- Sits on the motor of a small walking toy and turns its axle once for every 40 motor turns.
- Motor shaft: 2.0 mm, knurled, 9.4 mm long from the motor's front face (the datum). A boss 6.1 mm across stands 1.6 mm out of that face.
- Mating gear: nylon, 40 straight teeth, module 0.5, 20° pressure angle, teeth thinned by 0.1 mm. Its axis crosses at 90°, 12.65 mm from the shaft's axis and 10.2 mm from the datum.
- The gear swells in damp air, and its axle can shift 0.1 mm toward the shaft.
- Up to 3,600 rpm; 0.4 N mm running, 1.05 N mm at stall, with 1.7 N of thrust. Greased at assembly.
- The axle should resist being turned by hand.
- Yearly need: 150,000.

Forty teeth and 40:1 mean one start. The gear's pitch radius is 10 mm, so 2.65 mm is left of the centre distance. I use a pitch radius of 2.5 and keep 0.15 mm for swelling and the axle's shift. The thread is thinned by 0.1 mm as well.

The outside is then 6 mm, and the lead angle is atan(0.5 / 5) = 5.7°, low enough to resist back-driving.

Acetal slides well on nylon. The thread is moulded in a cavity that splits along the axis, so nothing has to unscrew.

The bore is 1.98 mm, a light press on the knurl. The thread's root is 3.75 mm across, which leaves 0.88 mm of wall. The bore is 7 mm deep and the far end is closed, which gives a place for the gate.

The worm is 10 mm long and starts 3.2 mm from the motor's face. It clears the boss by 1.6 mm and runs 3 mm past the gear's axis.

The part in build123d (millimetres):

```python
"""Worm. One start, right-handed; z = 0 is the end toward the motor."""

import math
from build123d import *

DRAFT = 1  # bosses and pegs
WORM_GRIP = 0.02
LEAD_IN = 0.3
SHAFT_D = 2
MODULE = 0.5
PRESSURE_ANGLE = 20
BACKLASH = 0.1
WORM_D, WORM_L, WORM_BORE_L, WORM_V = 6, 10, 7, 18
WORM_LEAD = math.pi * MODULE
AXLE_V = 11
UP = (Align.CENTER, Align.CENTER, Align.MIN)
CUT = Mode.SUBTRACT


def tan(degrees):
    return math.tan(math.radians(degrees))


def post(spots, d, root, tip, mode=Mode.ADD, draft=DRAFT):
    """Round bosses or cored holes along z, of diameter d at the root and narrower at the tip."""
    length = abs(tip - root)
    with Locations(*[Location((u, v, root), (0 if tip > root else 180, 0, 0)) for u, v in spots]):
        if draft:
            Cone(d / 2, d / 2 - length * tan(draft), length, align=UP, mode=mode)
        else:
            Cylinder(d / 2, length, align=UP, mode=mode)


def bore(spots, d, start, end):
    """Holes formed by plain core pins."""
    post(spots, d, start, end, CUT, 0)


pitch_r = WORM_D / 2 - MODULE
root_r, outside_r = pitch_r - 1.25 * MODULE, WORM_D / 2 + 0.1
first = (WORM_V - AXLE_V) % WORM_LEAD - 2 * WORM_LEAD
half = lambda r: WORM_LEAD / 4 + BACKLASH / 2 + (r - pitch_r) * tan(PRESSURE_ANGLE)
with BuildPart() as groove:
    with BuildLine() as path:
        Helix(WORM_LEAD, WORM_LEAD, pitch_r)
    with BuildSketch(Plane.XZ):
        Polygon((root_r, -half(root_r)), (outside_r, -half(outside_r)), (outside_r, half(outside_r)), (root_r, half(root_r)), align=None)
    sweep(path=path.line, is_frenet=True)
with BuildPart() as worm:
    Cylinder(WORM_D / 2, WORM_L, align=UP, rotation=(0, 0, 45))
    for turn in range(math.ceil(WORM_L / WORM_LEAD) + 2):
        add(Pos(0, 0, first + turn * WORM_LEAD) * groove.part, mode=CUT)
    bore([(0, 0)], SHAFT_D - WORM_GRIP, 0, WORM_BORE_L)
    post([(0, 0)], SHAFT_D + 0.4, 0, LEAD_IN, CUT, 45)

result = worm.part
```
